Behind the end wall of an indoor fused switch box, this part turns with the handle, 85.4° from OFF to ON: it drives the switch, meets the handle's stops and bars the door unless the switch is OFF. From the handle's axis, with angles counted from the door's direction toward ON, it carries at OFF an 8 mm pin (tail 6 mm) at 57 mm and 47.3°, is screwed to the handle's pivot by two M6 screws at 10 mm on the -10° line, and rests on a 10 mm post 60.6 mm toward the door and 42.1 mm to the positive side; at ON it meets a second post at 51.9 and -25.3 mm. A catch on the door, 35 to 37 mm to the negative side with its barb 85.5 mm toward the door, must pass freely at OFF and be held from about 2° onward; the hand gives 19.5 N m (150 N x 130 mm), room toward the door ends at 108 mm, and 2,000 are made yearly.

Stops, door bar and the pin's seat can share one plane, so one flat piece of 3 mm S355 does the three jobs, laser cut with no bend. The posts stand in that plane too, which rules out a full disc; I use two limbs on a 48 mm boss.

- **Drive limb**, 22 mm wide: it holds the pin, and its flank rests on the OFF post.
- **Spoke**, 18 mm wide: it meets the ON post at 56 mm radius with 19.5 N m / 56 mm = 348 N. Where it leaves the boss that gives 348 x 34 / 162 mm³ = 73 MPa, well inside S355.
- **Beak**, an arc from 94 to 106.5 mm radius on the spoke's end: it passes about 1 mm above the catch's barb. Its front edge stops 2 mm short of the catch at OFF, so the door is free there and barred after a degree or two. The arc spans about 109°, more than the handle's turn, so it still covers the catch at ON.

The model, in build123d:

```python
"""Translator arm, at OFF. x runs along the handle's axis from the box's middle, y toward the door, z to the positive side."""

from contextlib import contextmanager
from math import asin, cos, degrees, radians, sin
from build123d import *

def polar(r, angle, centre=(0, 0)):
    return centre[0] + r * cos(radians(angle)), centre[1] + r * sin(radians(angle))


LATCH_T = 2
LEVER_T = 3
SIDES = (-1, 1)
HANDLE_ANGLE = -10
PIVOT_SCREWS = [polar(s * 10, HANDLE_ANGLE) for s in SIDES]
FORK_R = 113
ARM_R = 57
ARM_X = -171
SWING = 20  # half the turn of the fork that the pin drives
TURN = degrees(asin(FORK_R / ARM_R * sin(radians(SWING))))  # half the handle's travel
PIN_TAIL = 6
CATCH = (-163, -62)
CATCH_ARM = 26
BEAK_R = (94, 106.5)
ARM_W = 22
ARM_L = 72
SPOKE_W = 18
SPOKE_ON = -40
X = Vector(1, 0, 0)
Y = Vector(0, 1, 0)
CUT = Mode.SUBTRACT


@contextmanager
def layer(axis, start=-300, end=300, mode=Mode.ADD, draft=0):
    """A sketch square to the axis, in (y, z), (x, z) or (x, y), extruded from start to end."""
    with BuildSketch() as sketch:
        yield
    plane = Plane.YZ if axis == X else Plane.XZ if axis == Y else Plane.XY
    extrude(Pos(axis * start) * (plane * sketch.sketch), abs(end - start), axis * (1 if end > start else -1), taper=draft, mode=mode)


def outline(*corners, mode=Mode.ADD):
    """A polygon of corners (u, v) or (u, v, radius)."""
    face = Face(Wire.make_polygon([c[:2] for c in corners]))
    for u, v, r in (c for c in corners if len(c) > 2 and c[2]):
        face = face.fillet_2d(r, [face.vertices().sort_by_distance((u, v, 0))[0]])
    add(face, mode=mode)


def rect(u0, u1, v0, v1, r=0, mode=Mode.ADD):
    outline((u0, v0, r), (u1, v0, r), (u1, v1, r), (u0, v1, r), mode=mode)


def discs(d, *centres, mode=Mode.ADD):
    with Locations(*centres):
        Circle(d / 2, mode=mode)


def slot(w, a, b, mode=Mode.ADD):
    SlotCenterPoint((Vector(a) + Vector(b)) / 2, b, w, mode=mode)


def sector(r0, r1, a0, a1):
    arcs = [Edge.make_three_point_arc(*(polar(r, a) for a in (a0, (a0 + a1) / 2, a1))) for r in (r0, r1)]
    add(Face(Wire(arcs + [Edge.make_line(polar(r0, a), polar(r1, a)) for a in (a0, a1)])))


spoke = SPOKE_ON - 2 * TURN
with BuildPart() as arm:
    with layer(X, ARM_X, ARM_X + LEVER_T):
        sector(*BEAK_R, spoke - 8, 0)  # the beak lies over the door catch wherever the handle is not at OFF
        rect(0, BEAK_R[1], CATCH[1] + CATCH_ARM - LATCH_T / 2 - 2, 0, mode=CUT)
        Circle(24)
        slot(ARM_W, (0, 0), polar(ARM_L, 90 - TURN))
        slot(SPOKE_W, (0, 0), polar(BEAK_R[0], spoke))
        discs(6.1, *PIVOT_SCREWS, mode=CUT)
        discs(PIN_TAIL + 0.1, polar(ARM_R, 90 - TURN), mode=CUT)

result = arm.part
```
